Closes the back of a welding positioner's control box and carries its connectors. Positions are from the panel's middle.

- Box: a steel tray and cover leave an opening 132 wide and 227 high. Their side walls have 4 mm holes for tapping screws, 14 mm in from the back and 92 above and below the middle. The tray's floor and lip have bent corners.
- Three round sockets: 16 mm thread, 19 mm nut inside, 19 mm plug outside.
- Mains inlet: body 27.4 x 47.4, flange 48 x 52, two screws 38 apart.
- The incoming earth needs its own M4 terminal, with metal contact to the panel.
- Behind the panel 65 mm is free in the middle, 28 along the tray's wall.
- Hirers pull plugs out by their cables, say 100 N.
- One a machine, 300 a year.

A flat sheet with openings and two edges to screw through is laser-cut and bent work, with no tooling. I use 1.5 mm DC01, painted, and leave the earth point bare for contact.

The face is 132 x 227. Both long edges are bent in 24 mm deep, which stiffens the sheet against pulled plugs and gives the screws their hold. The flanges stop 4 mm short at top and bottom to clear the tray's bends. Each has two 2.7 mm holes at 92 above and below the middle, 14 from the face, for 3.5 mm tapping screws.

The mains inlet sits low on one side, in a 28 x 48 opening with 2.7 mm screw holes. The earth's 4.5 mm hole is 42 mm below the inlet's middle, so that lead stays short. The sockets have 16.2 mm holes: two on the other side, 50 apart, and one above the inlet, 45 across from its neighbour. That leaves room for fingers round a 19 mm plug.

The model, in CadQuery:

```python
"""Rear panel."""

import cadquery as cq

PLATE = 4  # the flanges stop this far short at top and bottom
SHEET = 1.5  # control box
CLEAR = {2.5: 2.9, 3: 3.4, 4: 4.5, 5: 5.5, 6: 6.6, 8: 9}
TAPPING_PILOT = 2.7
BOX_W = 135
BOX_L = 340
BOX_H = 230
REAR_FLANGE = 24
BOX_SCREW_Z = 92
BOX_SCREW_Y = (128, -156)
SOCKET_HOLE = 16.2
SOCKETS_AT, INLET_AT, INLET_CUT, INLET_SCREW, EARTH_AT = [(20, -40), (20, 10), (-25, 10)], (-25, -50), (28, 48), 19, (-25, -92)


def shifted(points, by):
    return [(x + by[0], y + by[1]) for x, y in points]


PANEL_W, PANEL_H = BOX_W - 2 * SHEET, BOX_H - 2 * SHEET


def end_panel(depth, screw):
    """A plate with a flange bent up square along each side, inside radius SHEET."""
    x, y = PANEL_W / 2 - 2 * SHEET, PANEL_H / 2 - PLATE
    outer = 2 * SHEET
    channel = (
        cq.Workplane("XZ")
        .moveTo(-x - outer, depth)
        .vLineTo(outer)
        .tangentArcPoint((outer, -outer))
        .hLineTo(x)
        .tangentArcPoint((outer, outer))
        .vLineTo(depth)
        .hLine(-SHEET)
        .vLineTo(outer)
        .tangentArcPoint((-SHEET, -SHEET))
        .hLineTo(-x)
        .tangentArcPoint((-SHEET, SHEET))
        .vLineTo(depth)
        .close()
        .extrude(y, both=True)
    )
    screws = (
        cq.Workplane("YZ")
        .pushPoints([(way * BOX_SCREW_Z, BOX_L / 2 - abs(screw)) for way in (-1, 1)])
        .circle(TAPPING_PILOT / 2)
        .extrude(PANEL_W, both=True)
    )
    plate = cq.Workplane("XY").box(2 * x, PANEL_H, SHEET, centered=(True, True, False))
    return plate.union(channel).cut(screws)


INLET_SCREWS = shifted([(-INLET_SCREW, 0), (INLET_SCREW, 0)], INLET_AT)

result = (
    end_panel(REAR_FLANGE, BOX_SCREW_Y[1])
    .copyWorkplane(cq.Workplane("XY", origin=(0, 0, SHEET)))
    .pushPoints(SOCKETS_AT)
    .hole(SOCKET_HOLE)
    .pushPoints(INLET_SCREWS)
    .hole(TAPPING_PILOT)
    .pushPoints([EARTH_AT])
    .hole(CLEAR[4])
    .pushPoints([INLET_AT])
    .rect(*INLET_CUT)
    .cutBlind(-SHEET)
)
```
